A boring head's square column, 154 mm inside, needs a foot that joins its walls to the saddle below. From the column's centre on the saddle's top, x sideways and y rearward in mm, the saddle has M8 threads at (±62, −5), (±62, 41) and (0, −64) and 6 mm pins at (±62, 18); a lock cylinder on a 64 mm square flange rises at (0, 18), with elbows out to x = −47, and 13 mm screw heads stand at x = ±27.5 and ±67.5, y = −70, −30 and 67. The column is lowered over all of these and must stand true to the guide shafts it carries, while a stalled feed lifts it with 1,050 N, 220 mm in front of its centre; 600 a year.

A full plate would land on the screw heads, so the foot is a cross, laser cut from 10 mm S235 and welded to all four walls. Its broad arm runs from y = −22.5 to 58.5 and clears the heads by 1 mm in front and 2 mm behind. The 30 mm spine passes 6 mm from them.

A window of 84 × 67 mm lets the lock cylinder through. It is shifted 8 mm to one side, to pass the elbows by 3 mm.

A stall tilts the column about the foot's rear edge with 1,050 N × 297 mm = 312 N m. The screw at the front of the spine is 141 mm from that edge, so even alone it would carry only 2.2 kN.

Welding pulls the foot out of true. The foot is therefore welded in with 2 mm standing out below the walls. The underside is faced, which brings the foot to its 8 mm, and holes and slot are cut, after welding, in one set-up with the seats of the guide shafts. One pin enters a round hole and the other a 9 mm slot, so a small error in their spacing cannot jam the column.

The model, in FreeCAD:

```python
"""Column foot. Welded into the bottom of the column; the heads of the rail block screws stand between its arms."""

import FreeCAD as App
import Part
from FreeCAD import Vector

EDGE = 0.5
COLUMN_W, COLUMN_T, COLUMN_Y = 160, 3, 585
COLUMN_IN = COLUMN_W - 2 * COLUMN_T
FLANGE_T = 8
SOLE_BAR, SOLE_SPINE, SOLE_WINDOW = 81, 30, (84, 67, -8)  # cross in the foot of the column
SOLE_SCREWS = [(i * 62, y) for i in (-1, 1) for y in (-5, 41)] + [(0, -64)]  # reached through the column's rear opening
SOLE_PINS, SOLE_PIN_D, SOLE_SLOT = [(i * 62, 18) for i in (-1, 1)], 6, 9  # ISO 2338 pins in the saddle, for a hole and a slot in the foot
LOCK_Y = 603
PIN_FIT = 0.02
CLEAR = {3: 3.4, 4: 4.5, 5: 5.5, 6: 6.6, 8: 9, 12: 13}


def block(x0, x1, y0, y1, z0, z1):
    return Part.makeBox(x1 - x0, y1 - y0, z1 - z0, Vector(x0, y0, z0))


def upright_edges(shape):
    return [e for e in shape.Edges if e.BoundBox.ZLength > FLANGE_T / 2]


def drill(shape, d, points, depth):
    return shape.cut([Part.makeCylinder(d / 2, depth, Vector(x, y, 0)) for x, y in points])


def pad(w, h, r, centre, length):
    """A rounded rectangle, raised."""
    x, y = centre
    body = block(x - w / 2, x + w / 2, y - h / 2, y + h / 2, 0, length)
    return body.makeFillet(r, upright_edges(body))


half, lock, (length, width, offset) = COLUMN_IN / 2, LOCK_Y - COLUMN_Y, SOLE_WINDOW
bar = block(-half, half, lock - SOLE_BAR / 2, lock + SOLE_BAR / 2, 0, FLANGE_T)
spine = block(-SOLE_SPINE / 2, SOLE_SPINE / 2, -half, half, 0, FLANGE_T)
foot = bar.fuse(spine).removeSplitter()

# inner corners of the cross
middle = Vector(0, lock, FLANGE_T / 2)
corners = sorted(upright_edges(foot), key=lambda e: e.CenterOfMass.distanceToPoint(middle))[:4]
foot = foot.makeFillet(FLANGE_T / 2, corners)

foot = foot.cut(pad(length, width, FLANGE_T / 2, (offset, lock), FLANGE_T))
foot = drill(foot, CLEAR[8], SOLE_SCREWS, FLANGE_T)
foot = drill(foot, SOLE_PIN_D + PIN_FIT, SOLE_PINS[:1], FLANGE_T)
foot = foot.cut(pad(SOLE_SLOT, SOLE_PIN_D + PIN_FIT, SOLE_PIN_D / 2 - EDGE, SOLE_PINS[1], FLANGE_T))

result = foot
Part.show(result)
```
